- Central section of a nano servo's case; it carries motor, position sensor and the lower ends of both gear axles. 10,000 a year.
- Datum: lower seam, centre of the 15.2 x 8.8 mm section; upper seam at z 6.6.
- Motor at x 3.9: can 6.0 mm, front face at z 5.26, pilot 1.99 x 0.5 mm, pinion 1.54 mm.
- Output axis at x -3.3: bush 2.62 mm, 1.8 long, its head resting at z 5.86. It brings 24 N sideways, 30 N downward.
- Sensor on that axis, z 1.76 to 3.96: 6.4 mm wide, round, with a square end reaching 3.6 mm toward the motor.
- Gear pin 0.78 mm at x 0.9, ending at z 5.30, enters blind. The 4.94 mm wheel on it starts at z 6.00 and needs 0.04 mm end play.
- A 7.22 mm wheel turns on the output axis from z 6.70.
- Neighbouring sections have rooms 14.0 x 7.6 mm.
- M1 screws pass at (6.7, ±3.5) and (-6.7, -3.5).

Every gear centre depends on this part, so the seats of bush, pin and motor are cut in one set-up from aluminium 6061-T6. The pockets for motor and sensor follow from the other side.

A deck 0.6 mm thick separates gears and motor. The motor's pilot sits in a 2.0 mm hole there, and a boss 0.1 mm high brings the wheel's thrust face to z 5.96. The recess above is three overlapping circles of 7.4, 5.4 and 2.8 mm, which leaves at least 0.6 mm of outer wall.

The sensor's pocket follows its outline with 0.05 mm of play, so the square end keys it. Between it and the 6.1 mm motor bore stands 0.5 mm of metal.

Spigots with 0.02 mm of play locate the other sections. The upper one is 0.7 mm high; the pin enters its seat only over the last 0.66 mm, so the case is already guided when the pin arrives.

CAD program (build123d, mm):

```python
"""Middle case."""

import math
from build123d import *

WIDTH = 15.2
THICK = 8.8
HEIGHT = 21.45
BOTTOM_H = 7.3
MIDDLE_H = 6.6
EDGE_R = 0.4
SEAM_CHAMFER = 0.1
WALL = 0.6
CAVITY_R = 1.8
LEAD_IN = 0.15
SMALL_CHAMFER = 0.1
SPIGOT_PLAY, LOWER_SPIGOT_H, LOWER_SPIGOT_END, UPPER_SPIGOT_H, UPPER_SPIGOT_FROM = 0.02, 0.5, 6.0, 0.7, -0.9
PAD_W, PAD_H, PAD_FLANK_R = 2.4, 0.8, 1.7
SCREW_INSET = 0.9
SCREW_HOLE = 1.1
SCREW_X, SCREW_Y = WIDTH / 2 - SCREW_INSET, THICK / 2 - SCREW_INSET
FROM_BOTTOM = [(SCREW_X, -SCREW_Y)]
FROM_TOP = [(-SCREW_X, -SCREW_Y), (SCREW_X, SCREW_Y)]
POST_R = 0.9
STAGES = [(0.12, 10, 40), (0.12, 11, 59), (0.15, 14, 42), (0.2, 10, 32)]
FACES = [0.5, 0.6, 1.0, 2.0]
CENTRES = [m * (pinion + wheel) / 2 for m, pinion, wheel in STAGES]
OUTPUT_X = -3.3
PIN_X = OUTPUT_X + CENTRES[3]
MOTOR_X = PIN_X + CENTRES[0]
BEARING_W = 2.5
LIP_T = 0.4
BEARING_Z = HEIGHT - LIP_T - BEARING_W
ABUTMENT_H, THRUST_H, END_PLAY, WHEEL_GAP, DECK_T = 0.55, 0.1, 0.04, 0.2, 0.6
OUTPUT_Z = BEARING_Z - ABUTMENT_H - FACES[3]
THIRD_Z = OUTPUT_Z - WHEEL_GAP - FACES[2]
SECOND_Z = THIRD_Z - WHEEL_GAP - FACES[1]
FIRST_Z = SECOND_Z - WHEEL_GAP - FACES[0]
DECK_Z = FIRST_Z - END_PLAY - THRUST_H
MOTOR_Z = DECK_Z - DECK_T  # its front face
THRUST_D = 1.8
FIRST_ROOM_D = 5.4
SECOND_ROOM_D = 7.4
MOTOR_ROOM_D = 2.8
PIN_BORE = 0.794
MOTOR_BORE = 6.1
DECK_HOLE = 2.0
BUSH_SEAT = 2.6
BUSH_L = 1.8
POT_W, POT_REACH, POT_H, POT_CORNER_R, POT_PLAY = 6.4, 3.6, 2.2, 1.7, 0.05
POT_Z = DECK_Z - BUSH_L - 0.1 - POT_H
ON_FLOOR = (Align.CENTER, Align.CENTER, Align.MIN)
HANGING = (Align.CENTER, Align.CENTER, Align.MAX)


def level(z):
    return Plane.XY.offset(z)


def cavity_outline(inset=0.0, ledge=0.0, posts=(POST_R,) * 4):
    """The room inside the walls. posts: the metal left round the screw's place in each corner, counter-clockwise from +X +Y."""
    x, y = WIDTH / 2 - WALL - inset, THICK / 2 - WALL - inset - ledge
    corners = []
    for (u, v), post in zip(((1, 1), (-1, 1), (-1, -1), (1, -1)), posts):
        diagonal = SCREW_X + SCREW_Y - (post + inset) * math.sqrt(2)
        corners += [(u * x, v * (diagonal - x)), (u * (diagonal - y), v * y)][::u * v] if post else [(u * x, v * y)]
    with BuildSketch() as outline:
        Polygon(*corners, align=None)
        fillet(outline.vertices(), CAVITY_R - inset)
    return outline.sketch


def gear_room_outline(inset=0.0):
    """The room in the top case; the corner without a screw takes a lug of the middle case."""
    return cavity_outline(inset, posts=(POST_R, 0, POST_R, POST_R))


def middle_outline():
    """The case's section with the raised pad on its +Y face."""
    face, foot = THICK / 2, PAD_W / 2 + math.sqrt(PAD_FLANK_R ** 2 - (PAD_FLANK_R - PAD_H) ** 2)
    with BuildSketch() as outline:
        with BuildLine():
            Line((0, face), (foot, face))
            RadiusArc((foot, face), (PAD_W / 2, face + PAD_H), PAD_FLANK_R)
            Line((PAD_W / 2, face + PAD_H), (0, face + PAD_H))
            mirror(about=Plane.YZ)
        make_face()
        RectangleRounded(WIDTH, THICK, EDGE_R)
    return outline.sketch


def lower_spigot_outline():
    with BuildSketch() as outline:
        add(cavity_outline(SPIGOT_PLAY))
        split(bisect_by=Plane.YZ.offset(LOWER_SPIGOT_END), keep=Keep.BOTTOM)
    return outline.sketch


def upper_spigot_outline():
    with BuildSketch() as outline:
        add(gear_room_outline(SPIGOT_PLAY))
        split(bisect_by=Plane.YZ.offset(UPPER_SPIGOT_FROM), keep=Keep.TOP)
    return outline.sketch


def corner_lug_outline():
    """The part of the upper spigot that stands beyond the second wheel."""
    with BuildSketch() as outline:
        add(gear_room_outline(SPIGOT_PLAY))
        split(bisect_by=Plane((OUTPUT_X, 0, 0), z_dir=(-1, 1, 0)).offset(SECOND_ROOM_D / 2 + 0.05), keep=Keep.TOP)
    return outline.sketch


def deck_outline():
    """The recess in the middle case for the second wheel, the first wheel and the motor pinion."""
    with BuildSketch() as outline:
        for x, d in ((OUTPUT_X, SECOND_ROOM_D), (PIN_X, FIRST_ROOM_D), (MOTOR_X, MOTOR_ROOM_D)):
            with Locations((x, 0)):
                Circle(d / 2)
    return outline.sketch


def pot_outline(play=0.0):
    """Round at one end and square at the terminals, so that the pocket keys it."""
    r = POT_W / 2 + play
    with BuildSketch() as outline:
        Circle(r)
        Rectangle(POT_REACH + play, 2 * r, align=(Align.MIN, Align.CENTER))
        fillet(outline.vertices().group_by(Axis.X)[-1], POT_CORNER_R + play)
    return outline.sketch


def rim(part, z):
    """The outer edges of the part's largest flat face at that height."""
    faces = [f for f in part.faces().filter_by(Plane.XY) if abs(f.center().Z - z) < 1e-6]
    return max(faces, key=lambda f: f.area).outer_wire().edges()


deck, motor_face = DECK_Z - BOTTOM_H, MOTOR_Z - BOTTOM_H
with BuildPart() as case:
    extrude(middle_outline(), MIDDLE_H)
    chamfer(rim(case, 0) + rim(case, MIDDLE_H), SEAM_CHAMFER)
    # Spigots that locate the other two sections; the upper one is in before the gear pin finds its seat
    extrude(level(MIDDLE_H) * upper_spigot_outline(), UPPER_SPIGOT_H, dir=(0, 0, 1))
    extrude(level(MIDDLE_H) * corner_lug_outline(), UPPER_SPIGOT_H, dir=(0, 0, 1))
    extrude(level(-LOWER_SPIGOT_H) * lower_spigot_outline(), LOWER_SPIGOT_H, dir=(0, 0, 1))
    # Gear deck with the thrust boss and seat of the gear pin
    extrude(level(deck) * deck_outline(), MIDDLE_H, dir=(0, 0, 1), mode=Mode.SUBTRACT)
    with Locations((PIN_X, 0, deck)):
        Cylinder(THRUST_D / 2, THRUST_H, align=ON_FLOOR)
    with Locations((PIN_X, 0, deck + THRUST_H)):
        CounterSinkHole(PIN_BORE / 2, PIN_BORE / 2 + LEAD_IN, DECK_T + 2 * THRUST_H, 90)
    # Motor bore, and the seat of the motor's front bush
    with Locations((MOTOR_X, 0, motor_face)):
        Cylinder(MOTOR_BORE / 2, MIDDLE_H, align=HANGING, mode=Mode.SUBTRACT)
        Hole(DECK_HOLE / 2)
    # Potentiometer pocket and the seat of the bush
    extrude(Location((OUTPUT_X, 0, POT_Z + POT_H - BOTTOM_H)) * pot_outline(POT_PLAY), MIDDLE_H, dir=(0, 0, -1), mode=Mode.SUBTRACT)
    with Locations((OUTPUT_X, 0, deck)):
        CounterSinkHole(BUSH_SEAT / 2, BUSH_SEAT / 2 + SMALL_CHAMFER, MIDDLE_H, 90)
    chamfer([e for w in case.faces().sort_by(Axis.Z)[0].inner_wires() for e in w.edges()], SMALL_CHAMFER)
    with Locations(*FROM_BOTTOM, *FROM_TOP):
        Hole(SCREW_HOLE / 2)

result = case.part
```
